Two of these run the length of a small rock crawler, one each side, and serve as its only springs. Positions are (forward, up) in mm from the rear axle's centre.

- Middle plate: M3 screws at (161.4, 36.1), (172.0, 33.2), (202.9, 24.9) and (213.6, 22.1).
- Axles: rubber bushes for 8 mm holes at (15, -2), (289, 6) and (300, 6). They sit in brackets with a 7.3 mm gap, and each bush flange takes 1.6 mm a side.
- Rear brace: a rocking M3 screw at (8.5, 34) and, in the left rail only, a loose 2 mm pin at (11.5, 26.5). The right rail's pin hole stays empty, which leaves that rail free to twist.
- Bumper: M3 screws at (336.4, 25.6) and (345.7, 27.5).

Axle tubes of 10 mm cross the rail's plane at (0, 0) and (312, 0). When the car twists, the rear bush moves 19 mm up or down against the plate, and it must spring back. The rail also steadies the rear axle against drive torque. Wet grit, knocks, 0 to 35 °C. We need 300 a year.

The rail has to bend a long way and return, so I want a low modulus and a tough material. The bracket gap less two flanges leaves 4.1 mm, which suits 4 mm polycarbonate sheet. Routing cuts outline and holes in one set-up with no tool to pay for.

The rear arm runs straight and tapers from about 11 mm deep at the plate to 7.5 near the axle, because the bending moment falls that way. As a cantilever 142 mm long it sees 3 × 2,300 × 19 × 5.5 / 142² = 36 MPa at the root, against a yield near 60. Aluminium would see about thirty times that and stay bent.

Rounded bosses of 6.3 mm radius leave 4.6 mm of material around the plate's screw holes. Ahead of the rear axle tube a tower rises to the brace, and a short tail runs back over the tube. The brace's holes are 3.8 and 2.8 mm, so that its screw and pin can rock. Compression of the rear arm under full drive torque still needs a bench test.

The part in CadQuery (millimetres):

```python
"""Side rail. Lies as on the router: x is the car's y (forward), y its z (up), both from the rear axle's centre."""

import cadquery as cq

WHEELBASE = 312
CLEAR = {2: 2.4, 2.5: 2.9, 3: 3.4}
RAIL_T = 4
RAIL_HOLE, BRACE_SCREW_HOLE, BRACE_PIN_HOLE = CLEAR[3], 3.8, 2.8  # the rear brace rocks in its two
RAIL_BOSS_R = 6.3
REAR_BUSH = (15, -2)  # low, for a long lever against the drive torque
FRONT_BUSHES = [(-12, 6), (-23, 6)]  # from the front axle; the two share its thrust
REAR_BRACE_AT, REAR_BRACE_LEAN = (8.5, 34), 8
RAIL_TIP, RAIL_TIP_RISE = (355, 29.5), 12
RAIL_OUTLINE = [  # y, z, corner radius; the rear arm runs straight and tapers from 11 deep to 7.5, for the axle's torque
    (-22, 7, 2.5), (-22, 13.5, 2.5), (-9, 16.5, 8), (2, 25, 10), (3, 39, 4.5), (14.5, 39, 4.5), (18.5, 2.3, 8), (146, 36.4, 60),
    (160, 42.5, 15), (222, 25.5, 40), (286, 12.5, 30), (305, 14.5, 10), (320, 27.2, 15), (354, 34.4, 2),
    (356, 24.6, 2), (324, 17.8, 10), (313, 9, 10), (304.5, -0.5, 5), (283.5, -0.5, 5), (277, 7.5, 10), (250, 11.5, 100), (218, 15, 40), (165, 29.9, 25),
    (25, -3.7, 10), (20.5, -8.5, 6), (8, -8.5, 6), (6.5, 7.5, 3)]
BUSH_HOLE = 8
SKID_AT, SKID_TILT = (156.5, 41), 15
SKID_SCREWS_Y, SKID_SCREW_Z = [6, 17, 49, 60], -3.5
BRACE_PIN_AT = (4, -7)
BUMPER_SCREWS_Y = [-9.5, -19]


def outline(points):
    """A sketch through the points (u, v, corner radius)."""
    corners = [(u, v) for u, v, _ in points]
    sketch = cq.Sketch().polygon([*corners, corners[0]])
    for u, v, radius in points:
        sketch = sketch.reset().vertices(cq.NearestToPointSelector((u, v, 0))).fillet(radius)
    return sketch.reset()


def on_plane(frame, y, z):
    """The place (y, z) of a frame, seen from the side."""
    return (frame * cq.Location((y, z, 0))).toTuple()[0][:2]


SKID_FRAME = cq.Location((*SKID_AT, 0), (0, 0, 1), -SKID_TILT)
BUMPER_FRAME = cq.Location((*RAIL_TIP, 0), (0, 0, 1), RAIL_TIP_RISE)
BRACE_FRAME = cq.Location((*REAR_BRACE_AT, 0), (0, 0, 1), -REAR_BRACE_LEAN)
RAIL_SKID_HOLES = [on_plane(SKID_FRAME, y, SKID_SCREW_Z) for y in SKID_SCREWS_Y]
RAIL_HOLES = {RAIL_HOLE: [*RAIL_SKID_HOLES, *(on_plane(BUMPER_FRAME, y, 0) for y in BUMPER_SCREWS_Y)],
              BRACE_SCREW_HOLE: [REAR_BRACE_AT], BRACE_PIN_HOLE: [on_plane(BRACE_FRAME, *BRACE_PIN_AT)]}
RAIL_BUSH_HOLES = [REAR_BUSH, *((WHEELBASE + y, z) for y, z in FRONT_BUSHES)]

rail = cq.Workplane("XY", origin=(0, 0, -RAIL_T / 2)).placeSketch(outline(RAIL_OUTLINE)).extrude(RAIL_T)
for y, z in RAIL_SKID_HOLES:
    rail = rail.union(cq.Workplane("XY", origin=(y, z, -RAIL_T / 2)).circle(RAIL_BOSS_R).extrude(RAIL_T))
for d, places in RAIL_HOLES.items():
    rail = rail.pushPoints(places).circle(d / 2).cutBlind(RAIL_T)
rail = rail.pushPoints(RAIL_BUSH_HOLES).circle(BUSH_HOLE / 2).cutBlind(RAIL_T)

result = rail
```
